Housing that holds a stereo microscope's optics in line. Datum: optical axis and top face; X right, Y back, Z down.

- Main binocular: 46 mm spigot on the axis, on top. Objective: 48 mm spigot below, Z 180.
- Lens stack, inserted from the front: two rods at X ±30, Z 12.3–170; plates 76 × 51 mm.
- Side tubes, 34 mm spigots at Y 36: right Z 70, face X 92; left Z 152, face X −66.
- Balance carriage on the left face, X −66: four M4 at Y 17 ± 9, Z 27 ± 18.
- Grip rods, 12 mm, at Y −21: right Z 119, slanting 33° forward; left Z 136, slanting 16° forward.
- Four M10 knob encoders on the right face.
- Circuit board, 80 × 60 mm, removable from behind with its cover plate, centre Z 52; four M3 at X ±47, Z 52 ± 37.
- Light unit inside the back wall, Z 129.5.
- Cable harness: 22 mm hole through the back wall, X −31, Z 128.
- Front cover: two M3 at X ±30, Z 6; two pegs at X ±20, Z 175.
- Head mass 14.2 kg; 100 N on a grip 230 mm from the carriage.
- 150 a year.

All optical seats belong in one piece, so I make the body a box with an open front. It is investment cast in A356 with one core, 132 mm wide, 180 mm high and 134 mm deep. Bosses for tubes and grip rods are cast on.

The lens stack slides in from the front. Floor and roof are milled from there, 46 mm deep and 158 mm apart. The rods stand on the floor and clear the roof by 0.3 mm, so they are never jammed. Reamed 5 mm holes above and below centre them.

The side walls are 14 mm thick beside the carriage, and thin to about 5 mm at the floor. The 14 mm hold the carriage's M4 threads, 10 mm deep, without breaking through. A push of 100 N at 230 mm gives 23 N·m. In the worse direction, across the narrow side of the screw pattern, that is 23 / (2 × 0.018) = 640 N on each of two screws. With the head tipped right forward, its own 14.2 kg pull the same way: 139 N, about 66 mm from the carriage, give 9.2 N·m and another 255 N, so each of the two screws takes about 900 N.

The back wall is 6 mm, with an 84 × 64 mm window through which the board comes out while the optics stay aligned. The right grip rod enters at a steep angle, so its seat starts from a 13 mm spot face.

The model, in CadQuery:

```python
"""Microscope body.

Z points up here, and the origin lies 36 behind the optical axis and 10 above the top face:
the brief's Y is y + 36, and its Z is -10 - z.
"""

from math import sin, tan
import cadquery as cq

CARRIAGE_AT = {"fore": 0, "height": 22}
SCOPE_X = 28
SCOPE_HALF = 66
SCOPE_TOP = -10
SCOPE_LOW = -190
SCOPE_FRONT = -72
SCOPE_BACK = 62
SCOPE_Y, SCOPE_RISE = 19, 59  # from the head's tilt axes to this part's origin; they balance the head
OPTIC_Y = -36
PORT_Z = -80
LEFT_PORT_Z = -162
PORT_D = 34
PORT_X = 92
ROOM_TOP, ROOM_LOW, ROOM_HALF = -22, -180, 52
LENS_RODS = [(-30, 0), (30, 0)]
ROD_PILOT = 5
SEAT_STOCK = 0.8
SEAT_DEPTH = 46
LIGHT_Z = -139.5
MAIN_MOUNT_D = 46
GRIP_ROD_X = 138
GRIP_SEAT_Y = -57
GRIP_ROD_Y = -86
GRIP_ROD_Z = {"right": -129, "left": -146}  # the left rod sits lower, to pass under the head's tilt bearing
PITCH = {3: 0.5, 4: 0.7, 5: 0.8, 6: 1, 8: 1.25, 10: 1.5, 12: 1.75, 16: 2}
CLEAR = {3: 3.4, 4: 4.5, 5: 5.5, 6: 6.6, 8: 9, 10: 11}


def outline(plane, *corners):
    """A polygon through (x, y, radius), drawn on a workplane."""
    points, ends = [cq.Vector(x, y) for x, y, _ in corners], []
    for k, (_, _, r) in enumerate(corners):
        p = points[k]
        back, on = (points[k - 1] - p).normalized(), (points[(k + 1) % len(points)] - p).normalized()
        half = back.getAngle(on) / 2
        ends.append((p + back * (r / tan(half)), p + (back + on).normalized() * (r / sin(half) - r), p + on * (r / tan(half))))
    sketch = plane.moveTo(ends[-1][2].x, ends[-1][2].y)
    for start, middle, end in ends:
        sketch = sketch.lineTo(start.x, start.y).threePointArc((middle.x, middle.y), (end.x, end.y))
    return sketch.close()


def rect(plane, x0, x1, y0, y1, r):
    return outline(plane, (x0, y0, r), (x1, y0, r), (x1, y1, r), (x0, y1, r))


def along_x(x, y=0, z=0):
    """Sketches in (y, z), extruded towards +x."""
    return cq.Workplane("YZ", origin=(x, y, z))


def facing(y):
    """Sketches in (x, z), extruded towards the front."""
    return cq.Workplane("XZ", origin=(0, y, 0))


def holes(body, places, d, depth, tap=0, thread=0, flat=False):
    """Drilled holes, with the drill's point; tapped at the major diameter."""
    r = d / 2
    mouth = [(tap / 2, 0), (tap / 2, -thread), (r, -thread)] if tap else [(r, 0)]
    profile = [(0, 0), *mouth, (r, -depth), (0, -depth - (0 if flat else 0.6 * r))]
    cutter = cq.Workplane("XZ").polyline(profile).close().revolve(360, (0, 0, 0), (0, 1, 0)).val()
    return body.cut(places.eachpoint(lambda place: cutter.moved(place), True))


def tapped(body, places, m, thread):
    pitch = PITCH[m]
    return holes(body, places, round(m - pitch + 0.01, 1), thread + 2 * pitch, m, thread)


KNOBS = [(-40, -30), (-58, -58), (-52, -90), (-45, -163)]
FACE_SCREWS, FACE_PEGS = [(-30, -16), (30, -16)], [(-20, -185), (20, -185)]
PEG_HOLE = 4
HATCH_Z = -62  # the head board comes out with it, on its leads
HEAD_BOARD_SIZE = (80, 60)
LAMP_BOLTS = [(-20, 0), (20, 0)]
GRIP_WAYS = [(side * (GRIP_ROD_X - SCOPE_HALF) - SCOPE_X, GRIP_ROD_Y - GRIP_SEAT_Y, 0) for side in (1, -1)]  # the rods slant forward, round the head's tilt bearing
GRIP_SEATS = [
    cq.Plane(origin=(side * SCOPE_HALF, GRIP_SEAT_Y, z), xDir=(0, 0, 1), normal=way)
    for side, z, way in zip((1, -1), GRIP_ROD_Z.values(), GRIP_WAYS)
]
GRIP_LOCK_IN, GRIP_SEAT_L, FOCUS_PAD, FOCUS_PAD_Z = 8.5, 15, (-58, 13), -163
GRIP_SPOT_D, GRIP_SPOT = 13, 4.5  # a spot face in a pad gives the drill of the right rod's steep seat a square start
GRIP_LOCKS = [(side * (SCOPE_HALF - GRIP_LOCK_IN), z) for side, z in zip((1, -1), GRIP_ROD_Z.values())]
PORT_BOSSES, ROD_HEADS = (62, 50), (7, 4.2)  # diameters of the side tubes' bosses; depths of the counterbores over and under the lens rods
PORT_LOCKS = [(PORT_X - 7, 0, PORT_Z - PORT_BOSSES[0] / 2), (7 - SCOPE_HALF, 0, LEFT_PORT_Z - PORT_BOSSES[1] / 2)]
MOUNT_LOCK = (0, SCOPE_TOP - 6)
HARNESS_PORT = (-31, SCOPE_BACK, -138)


def scope_outline(plane):
    return outline(
        plane,
        (-SCOPE_HALF, SCOPE_TOP, 6),
        (-SCOPE_HALF, -125, 120),
        (24 - SCOPE_HALF, SCOPE_LOW, 8),
        (SCOPE_HALF - 24, SCOPE_LOW, 8),
        (SCOPE_HALF, -125, 120),
        (SCOPE_HALF, SCOPE_TOP, 6),
    )


def scope_room(plane):
    """As cast, with stock on roof and floor."""
    top, low = ROOM_TOP - SEAT_STOCK, ROOM_LOW + SEAT_STOCK
    return outline(plane, (-ROOM_HALF, top, 4), (-ROOM_HALF, -135, 30), (-39, low, 4), (39, low, 4), (ROOM_HALF, -135, 30), (ROOM_HALF, top, 4))


def hatch_window(plane):
    width, height = HEAD_BOARD_SIZE
    return rect(plane, -width / 2 - 2, width / 2 + 2, HATCH_Z - height / 2 - 2, HATCH_Z + height / 2 + 2, 3)


def scope_casting():
    left, right = GRIP_ROD_Z["left"], GRIP_ROD_Z["right"]
    return (
        scope_outline(facing(SCOPE_BACK))
        .extrude(SCOPE_BACK - SCOPE_FRONT)
        .faces(">Y")
        .edges()
        .fillet(4)
        .union(along_x(-SCOPE_HALF, 0, LEFT_PORT_Z).circle(PORT_BOSSES[1] / 2).extrude(28))
        .union(along_x(SCOPE_HALF - 8, 0, PORT_Z).circle(PORT_BOSSES[0] / 2).extrude(PORT_X - SCOPE_HALF + 8))
        # under the focus knob
        .union(rect(along_x(45), *FOCUS_PAD, FOCUS_PAD_Z - 13, FOCUS_PAD_Z + 13, 12.9).extrude(SCOPE_HALF - 45))
        # under the left grip rod
        .union(rect(along_x(-SCOPE_HALF), SCOPE_FRONT, 0, left - 11, left + 22, 1).extrude(26))
        # under the right one
        .union(rect(along_x(ROOM_HALF), GRIP_SEAT_Y - 11, 10, right - 10, right + 10, 9.9).extrude(SCOPE_HALF - ROOM_HALF))
        .cut(scope_room(facing(SCOPE_BACK - 6)).extrude(SCOPE_BACK - 6 - SCOPE_FRONT))
        .cut(hatch_window(facing(SCOPE_BACK)).extrude(6))
    )


def make_scope_body():
    body = scope_casting()
    # Floor and roof are milled from the front, as far in as the lens rods stand.
    for z in (ROOM_LOW, ROOM_TOP - 12):
        body = body.cut(rect(facing(SCOPE_FRONT + SEAT_DEPTH), -42, 42, z, z + 12, 5.99).extrude(SEAT_DEPTH))
    body = (
        body.cut(cq.Workplane("XY", origin=(0, OPTIC_Y, ROOM_TOP - 1)).circle(MAIN_MOUNT_D / 2).extrude(SCOPE_TOP - ROOM_TOP + 1))
        .cut(cq.Workplane("XY", origin=(0, OPTIC_Y, SCOPE_LOW)).circle(48 / 2).extrude(ROOM_LOW + 1 - SCOPE_LOW))
        .cut(along_x(-SCOPE_HALF, 0, LEFT_PORT_Z).circle(PORT_D / 2).extrude(15 - ROOM_HALF + SCOPE_HALF))
        .cut(along_x(ROOM_HALF - 1, 0, PORT_Z).circle(PORT_D / 2).extrude(PORT_X - ROOM_HALF + 1))
    )

    over = cq.Workplane("XY", origin=(0, OPTIC_Y, SCOPE_TOP)).pushPoints(LENS_RODS)
    under = cq.Workplane("YX", origin=(0, OPTIC_Y, SCOPE_LOW)).pushPoints([(y, x) for x, y in LENS_RODS])
    for ends, depth in zip((over, under), ROD_HEADS):
        body = holes(body, ends, 9.5, depth, flat=True)
        body = holes(body, ends, ROD_PILOT, 14)

    carriage = cq.Workplane("ZY", origin=(-SCOPE_HALF, -SCOPE_Y, CARRIAGE_AT["height"] - SCOPE_RISE))
    body = tapped(body, carriage.rarray(36, 18, 2, 2), 4, 10)
    body = tapped(body, along_x(SCOPE_HALF).pushPoints(KNOBS[:3]), 10, 17)
    body = tapped(body, along_x(SCOPE_HALF).pushPoints(KNOBS[3:]), 10, 26)

    body = holes(body, cq.Workplane(GRIP_SEATS[0]).workplane(offset=GRIP_SPOT), GRIP_SPOT_D, 2 * GRIP_SPOT, flat=True)
    for seat, start in zip(GRIP_SEATS, (-GRIP_SPOT, 4)):
        body = holes(body, cq.Workplane(seat).workplane(offset=start), 12, GRIP_SEAT_L + start)

    front = facing(SCOPE_FRONT)
    body = tapped(body, front.pushPoints(GRIP_LOCKS), 6, 17)
    body = tapped(body, front.pushPoints([MOUNT_LOCK]), 5, 18)
    for lock in PORT_LOCKS:
        body = tapped(body, cq.Workplane("YX", origin=lock), 6, 17)
    body = tapped(body, front.pushPoints(FACE_SCREWS), 3, 8)
    body = holes(body, front.pushPoints(FACE_PEGS), PEG_HOLE, 6)

    body = tapped(body, cq.Workplane("ZX", origin=(0, SCOPE_BACK, HATCH_Z)).rarray(74, 94, 2, 2), 3, 8)
    lamp = cq.Workplane("ZX", origin=(0, SCOPE_BACK, LIGHT_Z))
    body = holes(body, lamp.pushPoints(LAMP_BOLTS), CLEAR[4], 7)
    body = holes(body, lamp, 12, 7)
    return holes(body, cq.Workplane("ZX", origin=HARNESS_PORT), 22, 7)


result = make_scope_body()
```
